The neck forms the filling opening of a 70 litre HDPE spray tank on a drone. The tank's moulded stub gives it a flat 123 mm across, with a 116 mm hole through a 3.5 mm wall; the rim must stand 24 mm above that flat. A strainer basket, 109 mm across, hangs in the opening by a flange 116 mm across and 1.5 mm thick. The screw cap has an M136 x 3 thread and a foam ring of 117 mm inside diameter, and must shut tight with 2 to 3 N m by a gloved hand, against slopping liquid but no pressure. Build quantity: 400 a year.

A moulded tank cannot give a sharp thread or a flat sealing rim, so the neck is a piece of its own. It is HDPE, like the tank, so that it can be spin-welded on. For 400 a year I turn it from thick-walled pipe, with no mould.

- **Rim:** the sealing land ends at 122 mm, and the rest drops by 1.5 mm. The foam is pressed on a ring only 2.5 mm wide, which keeps the closing torque low.
- **Thread:** it starts 5 mm down, below a plain pilot of 131.6 mm that sets the wide cap straight before it catches.
- **Bore:** 110 mm, to pass the basket; its flange rests on the rim, inside the foam.
- **Foot:** a 115.8 mm spigot centres the neck in the tank's hole. The flat leaves a weld only 3.5 mm wide, so its tightness must be tested.

The model, in CadQuery:

```python
"""Filler neck."""

import cadquery as cq

TANK_WALL = 3.5
FILLER_D, FILLER_BORE, FILLER_SPIGOT, FILLER_NECK_H = 136, 110, 116, 24
NECK_PITCH = 3
NECK_THREAD_L = 17
NECK_PILOT = 5
FILLER_LAND_R = 61  # the filler's gasket presses on a narrow land, so that 2 to 3 N m shut the cap


def spin(profile):
    """Revolves a profile of (radius, z) about the z axis."""
    return cq.Workplane("XZ").polyline(profile).close().revolve(360, (0, 0, 0), (0, 1, 0))


def neck_profile(d, bore, spigot, height, flange, land=None):
    """From the rim at z = 0: the land that seals, pilot, thread, relief, a flange that lies on the tank, and a spigot through its wall."""
    r, waist, foot = d / 2, d / 2 - NECK_PITCH, min(4, height - NECK_THREAD_L - 5)
    rim = [(land, 0), (land + 1, -1.5), (r - 2.2, -1.5)] if land else [(r - 2.2, 0)]
    return [(bore / 2, 0), *rim, (r - 2.2, -NECK_PILOT), (r, -NECK_PILOT - 1.5), (r, -NECK_THREAD_L), (waist, -NECK_THREAD_L), (waist, foot - height), (flange / 2, foot - height), (flange / 2, -height),
            (spigot / 2 - 0.1, -height), (spigot / 2 - 0.1, -height - TANK_WALL), (bore / 2, -height - TANK_WALL)]


FILLER_NECK = neck_profile(FILLER_D, FILLER_BORE, FILLER_SPIGOT, FILLER_NECK_H, FILLER_D - 4, FILLER_LAND_R)

result = spin(FILLER_NECK)
```
